This link passes the push and pull of a leg's muscles to its sliding shank in a small walking robot, one on each side of the leg. It joins two parallel 1 mm steel pins, 11 mm apart, each bonded in a fork with a gap of 2.0 mm whose floor lies 1.7 mm from the pin. The link tilts by up to 9° as the shank moves, and must turn freely on both pins without lubrication. It carries up to 0.65 N either way, when the muscles reverse at an end of the stroke; beyond that, a stop takes the load. Conditions are dry and indoors, and 40 are needed a year.

Free running matters more than strength here. The link is 1.8 mm thick, which leaves 0.2 mm in each fork. Its eyes are 2.6 mm across, so they clear the fork's floor by 0.4 mm.

The bores are drilled to 1.05 mm after printing. A printed hole this small would not be round enough to run on a 1 mm pin with 0.05 mm of play. Around each bore 0.78 mm of resin remains. At 0.65 N the two walls of an eye see 0.65 / (2 × 0.78 × 1.8) = 0.23 MPa.

The shaft is 2.2 mm wide and blends into the eyes with 1.5 mm radii. The link is a flat shape, resin-printed lying down, with both bores drilled from the same side so that they stay parallel.

The model, in CadQuery:

```python
"""Leg link."""

import cadquery as cq

PIN_D = 1                           # ISO 2338 pins
SLIP = 0.05                         # of a pin in its drilled bore, where it runs or is bonded: a hard pin pressed in would split the resin
PIVOT_BORE = PIN_D + SLIP
EYE_D = 2.6
LINK_T = 1.8
LINK_W = 2.2
LEG_LINK = 11
EYE_BLEND = 1.5

eyes = [(0, 0), (0, LEG_LINK)]
shaft = cq.Workplane("XY").box(LINK_T, LINK_W, LEG_LINK, centered=(True, True, False))

# Each eye blends into the shaft
link = (
    cq.Workplane("YZ", origin=(-LINK_T / 2, 0, 0))
    .pushPoints(eyes)
    .circle(EYE_D / 2)
    .extrude(LINK_T)
    .union(shaft)
    .edges("|X")
    .filter(lambda e: abs(abs(e.Center().y) - LINK_W / 2) < 1e-4)
    .fillet(EYE_BLEND)
    .faces(">X")
    .workplane(origin=(0, 0, 0))
    .pushPoints(eyes)
    .hole(PIVOT_BORE)
)

result = link
```
